Rain falls through our open motors onto the floor of the pod below, where a slot lets the motor's connector through. We need something that shuts the gap round the connector.

Take the circuit board's face as zero. The connector stands on it and is an oval 20 × 5.5 mm with round ends. The floor lies from 1.6 to 3.9 mm above the board. Its slot is an oval 22 × 7.5 mm on the same centre. The board comes up from below with the connector leading, and may be 0.25 mm off to any side until it is screwed down. Your part may not rise above 3.9 mm, because the motor sits there.

It must come away with the board for repairs and go back by hand. Outdoors, up to 40 °C air. Eight per aircraft, 1,600 a year.

The gap round the connector is 1 mm, and the board's float can shift it by a quarter of that. A soft collar can follow this, so I press one in EPDM, which stands weather.

The wall is 1.25 mm thick, so the slot squeezes it by 0.25 mm, a fifth. With the board 0.25 mm off, the wider side still just touches, and it tightens as the board is centred. The bore matches the connector, 20 × 5.5 mm, so the collar goes on by hand. By itself it may not come away with the board: the slot grips the squeezed wall as hard as the connector does, and the bore adds no grip of its own. So I have the lowest 2 mm of the bore glued to the connector all round, with a cyanoacrylate made for EPDM. These 46 × 2 mm, some 90 mm² of glue, hold on top of the connector's equal grip, so the collar leaves the slot with the board. A worn collar has to be cut off.

It is 3.5 mm high: it stands on the board and ends 0.4 mm below the floor's top. A collar level with the floor's top has no room under the motor: a moulded height can vary by some 0.2 mm, and the squeeze pushes rubber upward too, so it can rise past your limit by that much or more. The squeeze displaces 0.25 × 1.1 mm, about 0.3 mm², of the wall's section. Half of that goes up the 1 mm gap, by some 0.15 mm, so with the board centred the top reaches 3.5 + 0.2 + 0.15 = 3.85 mm at most. While the board is 0.25 mm off, the tighter side is squeezed by 0.5 mm into a gap of 0.75 mm. There the rubber rises by 0.5 × 1.1 / 2 / 0.75, some 0.4 mm, so at worst it would reach 4.1 mm: it can press on the motor until the board is centred, and then sinks back. A 0.8 mm chamfer round the upper outside edge leads it into the slot and leaves 1.1 mm of full squeeze in the floor's thickness. The two-part mould parts at the foot, so its flash stays off the sealing band.

The part in FreeCAD (millimetres):

```python
"""Phase seal. Stands on the drive board, glued round its socket, and shuts the slot in the pod's floor against rain from the open motor."""

import FreeCAD as App
import Part
from FreeCAD import Vector

SEAL_H = 3.5  # ends 0.4 below the motor: room for the mould's tolerance and for rubber that the squeeze pushes up
PHASE_PLUG = (20, 5.5)
SEAL_WALL = 1.25
SEAL_LEAD = 0.8


def slot(length, width):
    """Upright slot, long along y, from z = 0 to SEAL_H."""
    r = width / 2
    y = length / 2 - r
    wire = Part.Wire([
        Part.LineSegment(Vector(r, -y, 0), Vector(r, y, 0)).toShape(),
        Part.Arc(Vector(r, y, 0), Vector(0, y + r, 0), Vector(-r, y, 0)).toShape(),
        Part.LineSegment(Vector(-r, y, 0), Vector(-r, -y, 0)).toShape(),
        Part.Arc(Vector(-r, -y, 0), Vector(0, -y - r, 0), Vector(r, -y, 0)).toShape(),
    ])
    return Part.Face(wire).extrude(Vector(0, 0, SEAL_H))


seal = slot(*(size + 2 * SEAL_WALL for size in PHASE_PLUG))
top_edges = [e for e in seal.Edges if abs(e.CenterOfMass.z - SEAL_H) < 1e-4]
seal = seal.makeChamfer(SEAL_LEAD, top_edges)
seal = seal.cut(slot(*PHASE_PLUG))

result = seal
Part.show(result)
```
